Five of these and one other segment make the round wall of a UV lamp tower's electrical housing, each filling 60 degrees. The wall stands between a floor and a deck, 397 mm apart, both of 146 mm radius. Both fasten to each segment with M4 screws along the axis, 140.5 mm from the axis and 26.8 degrees to either side of the segment's middle. Mains ballasts inside reach out to 125 mm. The floor is bare aluminium and earthed, and the screws must carry its earth to each segment and on to the deck. The five together must let in 42 m³ of cooling air an hour and keep fingers out, but the lowest 138 mm sits down in a cart and can't breathe. In use each segment carries about 30 N, and it's wiped with disinfectant. We need 1,000 a year.

The section is the same from end to end and 1,000 are needed a year, so an extrusion die pays. I use 6063, which extrudes well, saw it to 397 mm, mill it, anodise it, and tap the ports last. Anodising insulates, so only threads cut after it are bare metal, through which the screws can earth the segment.

The wall is 2 mm thick, with raised ribs and edge lands out to the 146 mm radius that stiffen it. The screw ports are part of the section, an open 3.3 mm channel behind each edge, so no brackets are needed; each end is tapped M4, 14 mm deep. The ports reach in to 136 mm, clear of the ballasts. Each segment spans 59.8 degrees, which leaves a small gap to the next.

Six slots, 3 mm wide and 222 mm long, are milled through the thin field, none through a rib. They begin 156 mm up, above the cart. Five segments give about 200 cm² of opening, so 42 m³/h enters at only 0.6 m/s, and 3 mm stops any finger.

The model, in build123d:

```python
"""Vent stave."""

from math import cos, radians, sin
from build123d import *

def polar(radius, angle):
    return radius * cos(radians(angle)), radius * sin(radians(angle))


SHELF_TOP = 393
FOOT_H = 12
FLOOR_T = 4
HOUSING_R = 146
CONE_H = 15
FLOOR_Z = SHELF_TOP + FOOT_H + CONE_H
FLOOR_TOP = FLOOR_Z + FLOOR_T
DECK_Z = 821
STAVE_H, STAVE_BORE, STAVE_FIELD_R, STAVE_HALF = DECK_Z - FLOOR_TOP, 141.5, 143.5, 29.9
STAVE_RIBS = [(-STAVE_HALF, -20), (-10.3, -8.2), (-2.2, 2.2), (8.2, 10.3), (20, STAVE_HALF)]
PORT_R, PORT_ANGLE, PORT_D, PORT_TAP = 140.5, 26.8, 3.3, 14
PORTS = [polar(PORT_R, side * PORT_ANGLE) for side in (-1, 1)]
SLOT_W, SLOT_L, SLOT_Z, SLOT_Y = 3, 222, 691, (-41.5, -30.5, -14.5, 14.5, 30.5, 41.5)


def sector(inner, outer, start, end):
    """Part of a ring, between two angles."""
    with BuildSketch() as shape:
        with BuildLine():
            far = CenterArc((0, 0), outer, start, end - start)
            near = CenterArc((0, 0), inner, start, end - start)
            Line(near @ 0, far @ 0)
            Line(near @ 1, far @ 1)
        make_face()
    return shape.sketch


def facing(radius, angle, z):
    """A plane that looks outward from the tower's axis, with its y upward."""
    return Plane((*polar(radius, angle), z), x_dir=(*polar(1, angle + 90), 0), z_dir=(*polar(1, angle), 0))


def stave_section():
    """A sixth of the housing: a ribbed field between two fluted lands, with an open screw port behind each land."""
    with BuildSketch() as section:
        add(sector(STAVE_BORE, STAVE_FIELD_R, -STAVE_HALF, STAVE_HALF))
        for start, end in STAVE_RIBS:
            add(sector(STAVE_BORE, HOUSING_R, start, end))
        with Locations(*PORTS):
            Circle(4.3)
        with Locations(polar(HOUSING_R + 4, 23.3), polar(HOUSING_R + 4, -23.3)):
            Circle(5.2, mode=Mode.SUBTRACT)
        with Locations(Rot(0, 0, PORT_ANGLE) * Pos(PORT_R, 0), Rot(0, 0, -PORT_ANGLE) * Pos(PORT_R, 0)):
            Circle(PORT_D / 2, mode=Mode.SUBTRACT)
            Rectangle(6, 1.6, align=(Align.MAX, Align.CENTER), mode=Mode.SUBTRACT)
        flanks = section.edges().filter_by(GeomType.LINE)
        fillet([v for v in flanks.vertices() if Vector(v).length > STAVE_FIELD_R - 0.1], 0.8)
    return section.sketch


def stave_blank():
    with BuildPart() as blank:
        extrude(stave_section(), STAVE_H, dir=(0, 0, 1))
        with Locations(*[(*port, z) for port in PORTS for z in (0, STAVE_H)]):
            Hole(2, PORT_TAP)
    return blank.part


with BuildPart() as stave:
    add(stave_blank())
    with BuildSketch(facing(HOUSING_R, 0, SLOT_Z - FLOOR_TOP)):
        with Locations(*[(y, 0) for y in SLOT_Y]):
            SlotOverall(SLOT_L, SLOT_W, rotation=90)
    extrude(amount=-15, mode=Mode.SUBTRACT)

result = stave.part
```
